People should see a driverless floor scrubber coming, from ahead and from the side. A small blue lamp sits flush in each front corner of its plastic nose, and this part spreads the lamp's light round that corner. Measured from the machine's centreline, the flat front runs out to 256 mm, where the side turns back by 54° with an outside radius of 34 mm. The lamp is 200 mm out and 20 mm across.

On the front face a sensor slot's rounded edge ends about 132 mm out. On the side face a round sensor's rim starts about 127 mm past the corner. The nose is smooth there, and nothing may pierce it. The machine is wiped down daily. Two per machine makes 800 a year.

The light has to travel sideways from one lamp, so the part is a solid strip of blue acrylic, which carries light along its length. It is 5 mm thick and 30 mm high, which covers the 20 mm lamp with 5 mm to spare above and below.

A bare strip wouldn't bring the light round the corner. Light that enters acrylic through a flat face runs at most 42° off square, so it leaves by the opposite face no more than 4.5 mm further along, and the bend starts 29 mm beyond the lamp. So the strip has a 20 mm spot of thin white paint on its back, over the lamp. The spot still glows ahead, and it scatters the light inside the strip, where over half of it then runs flat enough to stay in.

Laser cutting gives the blank, which is then bent hot over a form. The spot goes on last, through a stencil, in water-based paint, because solvent can craze laser-cut acrylic. An inside radius of 34 mm lets it follow the nose's corner closely. Foam tape holds it, so the nose needs no holes. The tape is white, and lies only on the flat of the side leg and inward of the lamp, where it scatters light out through the strip's face. From the lamp to the end of the bend the back stays bare, or the tape would take the light before the corner.

One leg reaches inward to 135 mm from the centreline, just short of the sensor slot. The other runs 109 mm along the side, 18 mm short of the round sensor. With its spot, the strip is the same above and below its middle, so turned over it fits the other corner.

The model, in OpenSCAD:

```openscad
// Front lens, drawn for the right corner. y runs from the machine's centreline, x rearward with the nose's front at -1238, and z up from the lamp's middle.

$fn = 96;

// the blunt nose, and where its cheeks meet the flanks
nose_x = -1238;
nose_y = 256;
cheek_x = -1041;
flank_y = 400;
body_corner = 34;

near = 135;
far_x = -1150;
tall = 30;
t = 5;

turn = atan2(cheek_x - nose_x, flank_y - nose_y);  // from the nose's face to the cheek
far = [far_x, nose_y + (far_x - nose_x) / tan(turn)];
bend = [nose_x + body_corner, nose_y - body_corner * tan(turn / 2)];  // the bend's centre

function arc(centre, r, from, to) =
    let (steps = ceil($fn * abs(to - from) / 360))
    [for (i = [0:steps])
        let (a = from + (to - from) * i / steps)
        centre + r * [cos(a), sin(a)]];

// The section of the bent sheet: its back, then its front.
module bent() {
    polygon(concat(
        [[nose_x, near]],
        arc(bend, body_corner, 180, 180 - turn),
        [far, far + t * [-cos(turn), sin(turn)]],
        arc(bend, body_corner + t, 180 - turn, 180),
        [[nose_x - t, near]]
    ));
}

// It wraps round the nose's corner, on foam tape, and spreads the light of the lamp behind it.
module front_lens() {
    // A 20 mm spot of thin white paint on its back, at y = 200 and z = 0, scatters the light into it; from there to the end of the bend the back stays bare
    translate([0, 0, -tall / 2])
        linear_extrude(height = tall)
            bent();
}

front_lens();
```
